A brush head tilts between two fixed cheeks, and one of these parts on each side gives its pivot bolt a hold; that makes twenty a year. Datum is the outer face, against which a 26 mm bush flange and a 16 mm sleeve bear. The head's side plate, 4.76 mm thick with a 16 mm hole, has its outer face 5.44 mm inboard of the datum. A motor stands 0.6 mm beyond the plate's inner face, so nothing may stick out there. An M10 bolt enters from outside and reaches 10 mm past the datum. The pivot carries about 750 N across its axis and 930 N of spring force along it, in sea water.

The side plate alone is too thin to hold an M10 thread, and no nut fits beside the motor. So a boss is turned from 316 bar and welded into the plate.

Its 15.7 mm spigot fills the plate's thickness and ends flush with the inner face. The 26 mm collar is 5.44 mm thick, which bridges the gap to the datum and matches the bush's flange, so the flange bears on all but the outer 0.4 mm, which the collar's chamfer takes. In all it is 10.2 mm long, and the bolt's 10 mm of thread stay inside it.

The M10 thread runs right through. It is drilled and tapped in line with the boss on the other side once both are welded, so the two bolts share one axis whatever the weld has moved.

The model, in CadQuery:

```python
"""Pivot boss. Welded into the head's side plate, and tapped M10 in line with its fellow."""

import cadquery as cq

PLATE_T = 4.76
PIVOT_BOSS_D, PIVOT_BOSS_L, PIVOT_SPIGOT_D = 26, 10.2, 16

boss = (
    cq.Workplane("XY")
    .circle(PIVOT_BOSS_D / 2)
    .extrude(PLATE_T - PIVOT_BOSS_L)
    .edges(">Z")
    .chamfer(0.4)
)

spigot = (
    cq.Workplane("XY", origin=(0, 0, -PIVOT_BOSS_L))
    .circle((PIVOT_SPIGOT_D - 0.3) / 2)
    .extrude(PLATE_T)
    .edges("<Z")
    .chamfer(0.5)
)

result = boss.union(spigot).faces(">Z").workplane(origin=(0, 0, 0)).hole(10)
```
